A drone's camera head tilts by hand from level to 60 degrees down, and this is its rear half, 200,000 a year. The datum is the middle of the tilt axis, with x along it, y up and z along the line of sight. At z 0 it meets the front half, 16.4 x 13 mm with 2.4 mm corners, which takes two 1.4 x 5 mm screws with 2.7 mm heads at (±5.3, 2.6). Together the halves form 4 mm trunnions out to x ±11.4, each with a 4 x 1 mm O-ring squeezed between the head and walls at x ±9. The body has an upright wall at z -7, which must stop the head at level yet let it turn down, and a flex cable 5 mm wide leaves through the back below the axis.

The wall behind the head can serve as the stop. Above the axis I leave the back square, 6.95 mm deep, so it meets the wall at once if someone tilts the camera up. Below the axis it is rounded to about 6.7 mm, and this side rolls past the wall as the camera looks down.

It is an ABS moulding with 1.1 mm walls. Half of each trunnion belongs to this piece. The joint through the trunnions lets both halves come straight out of their moulds, and closing the head makes them round.

The screws go in from behind. Their wells are 3.7 mm across and run down to a 1.1 mm floor, inside bosses that join the walls. A slot 6 mm wide lets the flex cable out below the axis. It stops 2 mm short of the joint, so the rim stays whole.

The part in CadQuery (millimetres):

```python
"""Camera back."""

import math
import cadquery as cq

CASE_WALL = 1.1
DRAFT, POST_DRAFT, CORE_DRAFT = 1.0, 0.8, 0.6  # walls; round posts; ribs
SCREW_HOLE = 1.6
RING_BORE = 4
RING_GAP = 0.8
RECESS_HALF = 9
HEAD_W = 2 * (RECESS_HALF - RING_GAP)
HEAD_H = 13
HEAD_BACK = 6.95
HEAD_R = 2.4
TRUNNION_D = RING_BORE
TRUNNION_END = 11.4
HEAD_SCREWS, HEAD_WELL, FLEX_LEDGE = [(-5.3, 2.6), (5.3, 2.6)], 3.7, 2


def oblong(x0, x1, y0, y1, z, r):
    """A rounded rectangle at height z, ready to extrude."""
    plan = cq.Sketch().rect(x1 - x0, y1 - y0).vertices().fillet(r)
    return cq.Workplane("XY", origin=((x0 + x1) / 2, (y0 + y1) / 2, z)).placeSketch(plan)


def half_trunnions():
    r, start = TRUNNION_D / 2, HEAD_W / 2 - 0.6
    pin = (
        cq.Workplane("YZ", origin=(start, 0, 0))
        .moveTo(-r, 0)
        .threePointArc((0, -r), (r, 0))
        .close()
        .extrude(TRUNNION_END - start)
    )
    return pin.union(pin.mirror("YZ"))


def camera_back_body(inset=0):
    """Square above, where it stops against the wall behind it; round below, where it turns."""
    r, back = HEAD_H / 2 - inset - 0.2, HEAD_BACK - inset
    w, h = HEAD_W / 2 - inset, HEAD_H / 2 - inset
    body = oblong(-w, w, -h, h, 0, HEAD_R - inset).extrude(-back, taper=DRAFT)
    middle = -(r + 0.4) * math.sqrt(0.5)
    profile = (
        cq.Workplane("YZ")
        .moveTo(-r - 1, 0)
        .lineTo(-r - 1, 1)
        .lineTo(9, 1)
        .lineTo(9, -9)
        .lineTo(0, -9)
        .lineTo(0, -back)
        .threePointArc((middle, middle), (-r - 0.3, 0))
        .close()
        .extrude(10, both=True)
    )
    return body.intersect(profile)


# screwed to the front, with a slot for the flex cable
outside, room = camera_back_body(), camera_back_body(CASE_WALL)
part = outside.union(half_trunnions()).cut(room)

x, y = HEAD_SCREWS[1]
boss = oblong(
    x - 2.9, HEAD_W / 2 - 0.5, y - 2.9, HEAD_H / 2 - 0.5, 0.5 - HEAD_BACK, 2
).extrude(HEAD_BACK - 0.5, taper=CORE_DRAFT)
part = part.union(boss).union(boss.mirror("YZ"))

wells = (
    cq.Workplane("XY", origin=(0, 0, -HEAD_BACK))
    .pushPoints(HEAD_SCREWS)
    .circle(HEAD_WELL / 2)
    .extrude(HEAD_BACK - CASE_WALL, taper=POST_DRAFT)
)
screw_holes = (
    cq.Workplane("XY", origin=(0, 0, -CASE_WALL))
    .pushPoints(HEAD_SCREWS)
    .circle(SCREW_HOLE / 2)
    .extrude(CASE_WALL)
)
flex_y0, flex_y1 = -HEAD_H / 2 - 1, -0.6
flex_slot = (
    cq.Workplane("XY", origin=(0, (flex_y0 + flex_y1) / 2, -HEAD_BACK - 0.5))
    .rect(6, flex_y1 - flex_y0)
    .extrude(HEAD_BACK + 0.5 - FLEX_LEDGE, taper=DRAFT)
)

result = part.cut(wells).cut(screw_holes).cut(flex_slot)
```
